Main lengthwise member of a 7 t tracked machine's welded frame, one on each side. Datum: the member's front end and underside.
- Rests on two cross members, each 150 mm wide, centred 515 and 1,215 mm from the front; cross ties meet it at 95 and 2,165 mm. It ends at 2,255 mm against a flange plate.
- Deck plates lie on it, 240 mm above the cross members.
- Sideways it must fit between the pump's water box, 270 mm from the machine's centre line, and the track drive plates at 395 mm.
- A lift ram pushes down with up to 100 kN, 45 mm ahead of the front end.
- Three track-drive screws with 18 mm heads sit beyond it, at 1,561, 1,630 and 1,699 mm from the front and 35, 64 and 35 mm up. They must go in and be tightened from the machine's middle.
- Wet mine, 60 a year.

The ram decides the section. Its 100 kN acts 485 mm ahead of the first cross member's edge, which makes 48.5 kN m. A rectangular tube of 80 x 240 mm with a 12 mm wall has a section modulus of about 333 cm³, so it sees 146 MPa, well under the 355 MPa yield of S355. The height fills the gap between cross members and deck, and 80 mm fits the 125 mm of room sideways. An open channel of that height would twist under the off-centre deck loads; a closed tube resists this.

The tube is sawn to 2,255 mm and drilled. Three 25 mm holes go through both walls in line with the drive screws, so an 18 mm head and its key pass. They lie more than 250 mm behind the rear cross member, away from the ram's bending.

A welded cap closes the tube's front end and the flange plate its rear end, so without a drain, water that enters by the three holes would stand 11 mm deep inside. Two 12 mm holes through the underside let it out, 220 and 2,040 mm from the front, where no cross tie covers them. The front one lies in the ram's bending, but the moment there is only 26.5 kN m: with the hole taken off its section, the tube sees about 85 MPa, less than at the cross member.

The part in OpenSCAD (millimetres):

```openscad
// Rail. Z runs rearward from its front end and Y upward; X and Y start at the section's centre, so the underside is at Y = -120.

$fn = 96;
eps = 0.1;

chain_pitch = 101.6;
chain_links = 40;
sprocket_teeth = 19;
link_half = 28;
shoe_height = 22;
pitch_r = chain_pitch / 2 / sin(360 / sprocket_teeth);
wheel_x = (chain_links - sprocket_teeth / 2) * chain_pitch / 4;
wheel_z = pitch_r + link_half + shoe_height;
drive_holes = [for (k = [0:7]) [97.5 * cos(k * 45), 97.5 * sin(k * 45)]];
deck_z = 500;
deck_t = 20;
rail_w = 80;
rail_h = 240;
rail_x = [-855, 1400];
rail_top = deck_z - deck_t;
frame_wall = 12;

upper_bolts = [
    for (p = drive_holes) if (p[1] > 1)
        [wheel_z + p[1] - rail_top + rail_h / 2, wheel_x + p[0] - rail_x[0]]
];

module oblong(w, h, r) {
    offset(r) offset(delta = -r) square([w, h], center = true);
}

module box_tube(w, h, wall, length) {
    difference() {
        linear_extrude(length) oblong(w, h, 2 * wall);
        translate([0, 0, -eps])
            linear_extrude(length + 2 * eps) oblong(w - 2 * wall, h - 2 * wall, wall);
    }
}

module rail() {
    difference() {
        box_tube(rail_w, rail_h, frame_wall, rail_x[1] - rail_x[0]);

        // a key reaches the track drives' bolts through these
        for (p = upper_bolts)
            translate([0, p[0], p[1]])
                rotate([0, 90, 0])
                    cylinder(d = 25, h = rail_w + 2 * eps, center = true);

        // drains through the underside, clear of the cross ties
        for (z = [220, 2040])
            translate([0, 0, z])
                rotate([90, 0, 0])
                    cylinder(d = 12, h = rail_h / 2 + eps);
    }
}

rail();
```
